A rod that steadies a robot's elbow is anchored to the turret by this bracket. Datum: the turret's axis at the floor; x forward, y left, z up; mm.

- Turret deck at z 252: four M12 on 146 × 76 about x −13, y −160; two 10 dowels at x −86 and 60, y −160.
- Rod eye: centre x −93.9, y −203, z 549.4; 92 across and 54 wide, on a 30 pin along y. The rod leans from 70° forward to 60° back.
- The pin has a 46 head, 6 thick, on the outer side, and a 38 sleeve on the inner.
- Rod force: 17 kN at peak, 33 kN in an emergency stop.
- An upright M10 buffer, 48 across, seats at x −24, y −110, z 516.
- Another buffer, 34 across, strikes rearward at x 43, y −148, z 417.
- 300 a year.

The eye overhangs its foot outside and behind, and the rod needs free swing, so the shape is cranked. Ductile iron, sand cast, gives it in one piece.

From the eye the neck runs down and forward at 52°, which is 72° away from the rod at its furthest forward lean. The slot has machined pads 56 mm apart, 1 mm clear of the rod's eye on each side. Two cheeks hold the pin at both ends.

The leg is 105 × 76 mm, with a pocket 32 mm deep in its outer side. With the rod at 70°, an emergency stop's 33 kN has a level part of 31 kN, 259 mm above the pocket's foot. Its upright part, 11 kN, acts 84 mm behind the middle of the pocketed section and 59 mm outside it, so it bends the leg sideways too. Together they make about 100 MPa at the leg's outer rear corner, with some twist besides. The 44 mm web left behind the pocket backs the striking buffer.

The foot is 22 mm thick. Its dowels fix the eye's place, and the screws clamp it. A round boss beside the leg carries the upright buffer.

CAD program (CadQuery, mm):

```python
"""Rod fork."""

import math
import cadquery as cq


def polar(r, degrees, about=(0, 0)):
    return about[0] + r * math.cos(math.radians(degrees)), about[1] + r * math.sin(math.radians(degrees))


PITCH = {3: 0.5, 4: 0.7, 5: 0.8, 6: 1, 8: 1.25, 10: 1.5, 12: 1.75, 16: 2, 20: 2.5}
CLEARANCE = {3: 3.4, 4: 4.5, 5: 5.5, 6: 6.6, 8: 9, 10: 11, 12: 13.5, 16: 17.5}  # ISO 273 medium
DRAFT = 1
LEAD_IN = 0.5
DRILL_POINT = 140
SHOULDER_X = 185
SHOULDER_Z = 525
LEVER_L, LEVER_TILT = 280, 5
PIN_X, PIN_Z = polar(LEVER_L, 180 - LEVER_TILT)
FORK_EYE = (SHOULDER_X + PIN_X, SHOULDER_Z + PIN_Z)
DOWEL = (10, 30)
ROD_BEARING = (30, 55, 17)
ROD_SEAL = (38, 55, 7)
DECK_FACE = 252
PIN_FACE_Y, ROD_Y, SLOT_W, FORK_BACK_Y, EYE_R = -258, -203, 56, -148, 48
FORK_LEG, FORK_FOOT, FORK_FOOT_T, FORK_SLOPE = (-62, 43, -192, -116), (-104, 78, -214, -104), 22, -52
FORK_OUTLINE = ((FORK_LEG[0], DECK_FACE + 5), (FORK_LEG[1], DECK_FACE + 5), (FORK_LEG[1], 470, 5), (16, 476, 40))
FORK_POCKET = ((-50, 290, 8), (30, 290, 8), (30, 462, 40), (-22, 494, 25), (-72, 470, 4), (-50, 444, 25))
FORK_RAMP, FORK_POCKET_Y, SLOT_DEPTH = (78, 150), -160, 60
PEG_AT = (-24, -110)
PEG_BOSS_D = 62
PEG_Z = (440, 516)
PEG_TAP = (10, 22)  # diameter, depth
PIN_HEAD = (46, 6)


def rounded(wire, corners):
    """The wire as a sketch, with those corners filleted that have a radius."""
    sketch = cq.Sketch().face(wire)
    for u, v, radius in (corner for corner in corners if len(corner) == 3):
        sketch = sketch.vertices(cq.selectors.NearestToPointSelector((u, v, 0))).fillet(radius).reset()
    return sketch


def outline(*corners):
    """A closed sketch through corners (u, v) or (u, v, fillet radius)."""
    points = [cq.Vector(corner[0], corner[1], 0) for corner in corners]
    return rounded(cq.Wire.makePolygon(points, close=True), corners)


def boss(y, sketch, height, edge):
    """A drafted extrusion towards -y with its far edge rounded."""
    return (
        cq.Workplane("XZ", origin=(0, y, 0))
        .placeSketch(sketch)
        .extrude(height, taper=DRAFT)
        .faces("<Y")
        .edges()
        .fillet(edge)
    )


def bore(y, way, *steps):
    """A stepped bore in the eye, (diameter, depth) from its face inward, with a lead-in at each step."""
    corners, above = [(0, -0.5), (steps[0][0] / 2 + LEAD_IN, -0.5)], 0
    for d, depth in steps:
        corners += [(d / 2 + LEAD_IN, above), (d / 2, above + LEAD_IN), (d / 2, depth)]
        above = depth
    corners.append((0, above))
    return (
        cq.Workplane("XY", origin=(FORK_EYE[0], y, FORK_EYE[1]))
        .polyline([(r, way * depth) for r, depth in corners])
        .close()
        .revolve(360, (0, 0, 0), (0, 1, 0))
    )


def along_fork(s, across=0):
    """A point s down the fork's slope from its eye."""
    return polar(across, FORK_SLOPE + 90, polar(s, FORK_SLOPE, FORK_EYE))


# Side view (x, z), drafted both ways from a parting across y
side_corners = (
    along_fork(0, -EYE_R),
    (*along_fork(75, -EYE_R), 60),
    (FORK_LEG[0], 444, 25),
    *FORK_OUTLINE,
    along_fork(60, EYE_R),
    along_fork(0, EYE_R),
)
side_wire = (
    cq.Workplane("XY")
    .polyline([corner[:2] for corner in side_corners])
    .threePointArc(along_fork(-EYE_R), along_fork(0, -EYE_R))
    .close()
    .val()
)
side = rounded(side_wire, side_corners)
fork = boss(FORK_BACK_Y, side, FORK_BACK_Y - PIN_FACE_Y, 3).union(
    boss(FORK_BACK_Y, side, FORK_LEG[3] - FORK_BACK_Y, 3).mirror("XZ", (0, FORK_BACK_Y, 0))
)

# Front ramp, back relief and rod slot, cut square to the slope
run, rise = polar(1, FORK_SLOPE)
slope_x, slope_z = along_fork(0, -250)
slope = cq.Plane(origin=(slope_x, 0, slope_z), xDir=(run, 0, rise), normal=(-rise, 0, run))
front = outline(
    (0, PIN_FACE_Y - 9),
    (FORK_RAMP[0] - 10, PIN_FACE_Y - 9),
    (FORK_RAMP[1], FORK_LEG[2], 30),
    (400, FORK_LEG[2]),
    (400, -300),
    (0, -300),
)
back = outline(
    (-60, FORK_BACK_Y),
    (70, FORK_BACK_Y, 20),
    (125, FORK_LEG[3] + 5),
    (-60, FORK_LEG[3] + 5),
)
fork = (
    fork.cut(cq.Workplane(slope).placeSketch(front).extrude(500))
    .cut(cq.Workplane(slope).placeSketch(back).extrude(500))
    .cut(
        cq.Workplane(slope)
        .moveTo((SLOT_DEPTH - 70) / 2, ROD_Y)
        .rect(SLOT_DEPTH + 70, SLOT_W + 4)
        .extrude(500)
    )
)

# Pads around the pin, on both cheeks of the slot
for way in (-1, 1):
    fork = fork.union(
        cq.Workplane("XZ", origin=(FORK_EYE[0], ROD_Y + way * SLOT_W / 2, FORK_EYE[1]))
        .circle(PIN_HEAD[0] / 2)
        .extrude(-way * 3)
    )

# Pocket
fork = fork.cut(boss(-270, outline(*FORK_POCKET), 270 + FORK_POCKET_Y, 2).mirror("XZ", (0, -270, 0)))

# Foot with its screw and dowel holes
foot = (
    cq.Workplane("XY", origin=(FORK_FOOT[0], FORK_FOOT[2], DECK_FACE))
    .box(FORK_FOOT[1] - FORK_FOOT[0], FORK_FOOT[3] - FORK_FOOT[2], FORK_FOOT_T, centered=False)
    .edges("|Z")
    .fillet(10)
    .faces(">Z")
    .workplane(origin=(-13, -160, DECK_FACE + FORK_FOOT_T))
    .rarray(146, 76, 2, 2)
    .hole(CLEARANCE[12])
    .faces(">Z")
    .workplane(origin=(-13, -160, DECK_FACE + FORK_FOOT_T))
    .pushPoints([(73, 0), (-73, 0)])
    .hole(DOWEL[0])
)
fork = fork.union(foot)

# Peg boss
fork = fork.union(
    cq.Workplane("XY", origin=(*PEG_AT, PEG_Z[0]))
    .circle(PEG_BOSS_D / 2)
    .extrude(PEG_Z[1] - PEG_Z[0])
    .faces("<Z")
    .edges()
    .fillet(10)
)

# Pin and sleeve seats, both open to the slot
fork = fork.cut(bore(PIN_FACE_Y, 1, (PIN_HEAD[0] + 1, PIN_HEAD[1]), (ROD_BEARING[0], 30.5)))
fork = fork.cut(bore(FORK_BACK_Y, -1, (ROD_SEAL[0], 30.5)))

# Peg tap, with its core drilled three pitches deeper
tap_d, tap_depth = PEG_TAP
core = (tap_d - PITCH[tap_d]) / 2
drill_depth = tap_depth + 3 * PITCH[tap_d]
point = core / math.tan(math.radians(DRILL_POINT / 2))
fork = fork.cut(
    cq.Workplane("XZ", origin=(*PEG_AT, PEG_Z[1]))
    .polyline([
        (0, 1),
        (tap_d / 2, 1),
        (tap_d / 2, -tap_depth),
        (core, -tap_depth),
        (core, -drill_depth),
        (0, -drill_depth - point),
    ])
    .close()
    .revolve(360, (0, 0, 0), (0, 1, 0))
)

result = fork
```
